This gear makes the first 4:1 reduction in a robot's wheel drive. Its partner is a pinion of 18 teeth, module 1, helix 15° right-handed, 16 mm wide and hardened, 46.6 mm away.

It sits on a shaft with a 17.03 mm seat and a 5 × 5 × 12 key that stands 2 mm proud. A shoulder closes one end of the seat and a bearing begins 17 mm from it. The pinion's middle is 7 mm from the shoulder. The case leaves a radius of 42 mm.

The torque reaches 15.2 N m and reverses with every stop. The gear runs in grease, with no service planned. Twenty a year are needed.

Four times 18 gives 72 left-handed teeth, and a tip diameter of 76.5 mm clears the case by nearly 4 mm.

Tooth bending is mild: 15.2 N m/37.3 mm = 408 N, and 408/(14 × 1 × 0.43) = 68 MPa. Surface pressure decides the steel. On this small pinion it reaches about 640 MPa, more than plain C45 should see for long, so the gear is hobbed from 16MnCr5 and case-hardened.

The face is 14 mm wide, centred on the 16 mm pinion so that it always runs on full teeth. That leaves 3 mm to the bearing. The blank stays a plain disc; at this size a thinned web would save little.

The 17 mm bore grips the seat by 0.03 mm. Its keyway is 2.3 mm deep, and a 0.5 mm chamfer leads it onto the shaft.

The model, in CadQuery:

```python
"""Middle gear. z runs along the shaft: the gear lies from z = 23 to the shoulder at z = 37, and the bearing begins at z = 20."""

import math
import cadquery as cq

SIDES = (-1, 1)
HELIX, PRESSURE_ANGLE, BACKLASH = 15, 20, 0.08
FIRST = dict(module=1, wheel=72, middle=30, wheel_w=14)
CASE_H = 64
KEY = (5, 2.3)  # DIN 6885: b, depth in hub
MIDDLE_SEAT = 17
LEAD = 0.5  # lead-in of bores and seats


def polar(r, degrees):
    return r * math.cos(math.radians(degrees)), r * math.sin(math.radians(degrees))


def pitch_radius(stage, gear):
    return stage["module"] * stage[gear] / 2 / math.cos(math.radians(HELIX))


def gear_span(stage, gear):
    return stage["middle"] - stage[gear + "_w"] / 2, stage["middle"] + stage[gear + "_w"] / 2


def teeth(stage, gear, hand):
    """Helical involute teeth; one is centred on +x at the middle of the face. hand is 1 for a right hand."""
    module, count, r = stage["module"], stage[gear], pitch_radius(stage, gear)
    alpha = math.atan(math.tan(math.radians(PRESSURE_ANGLE)) / math.cos(math.radians(HELIX)))
    base, root, tip = r * math.cos(alpha), r - 1.25 * module, r + module

    def half_tooth(radius):
        a = math.acos(min(base / radius, 1))
        return math.degrees(math.pi / 2 / count - BACKLASH / 2 / r + math.tan(alpha) - alpha - math.tan(a) + a)

    z0, z1 = gear_span(stage, gear)
    twist = hand * math.degrees((z1 - z0) * math.tan(math.radians(HELIX)) / r)
    step = 360 / count
    profile = cq.Workplane("XY", origin=(0, 0, z0)).moveTo(*polar(root, -twist / 2 - half_tooth(root)))
    for k in range(count):
        at = step * k - twist / 2
        flanks = [[polar(radius, at + way * half_tooth(radius)) for radius in (root, r - module / 4, tip)] for way in SIDES]
        profile = (
            profile.threePointArc(flanks[0][1], flanks[0][2])
            .lineTo(*flanks[1][2])
            .threePointArc(flanks[1][1], flanks[1][0])
        )
        if k < count - 1:
            profile = profile.lineTo(*polar(root, at + step - half_tooth(root)))
    return profile.close().twistExtrude(z1 - z0, twist)


def keyed_bore(d, b, depth):
    return (
        cq.Workplane("XY")
        .circle(d / 2)
        .extrude(CASE_H)
        .union(cq.Workplane("XY").box(d / 2 + depth, b, CASE_H, centered=(False, True, False)))
    )


def lead_in(d, z):
    """The chamfer at the mouth of a bore that runs down from z."""
    return cq.Workplane(obj=cq.Solid.makeCone(d / 2 + LEAD, d / 2, LEAD, cq.Vector(0, 0, z), cq.Vector(0, 0, -1)))


hand = -1

result = (
    teeth(FIRST, "wheel", hand)
    .cut(keyed_bore(MIDDLE_SEAT, *KEY))
    .cut(lead_in(MIDDLE_SEAT, gear_span(FIRST, "wheel")[1]))
)
```
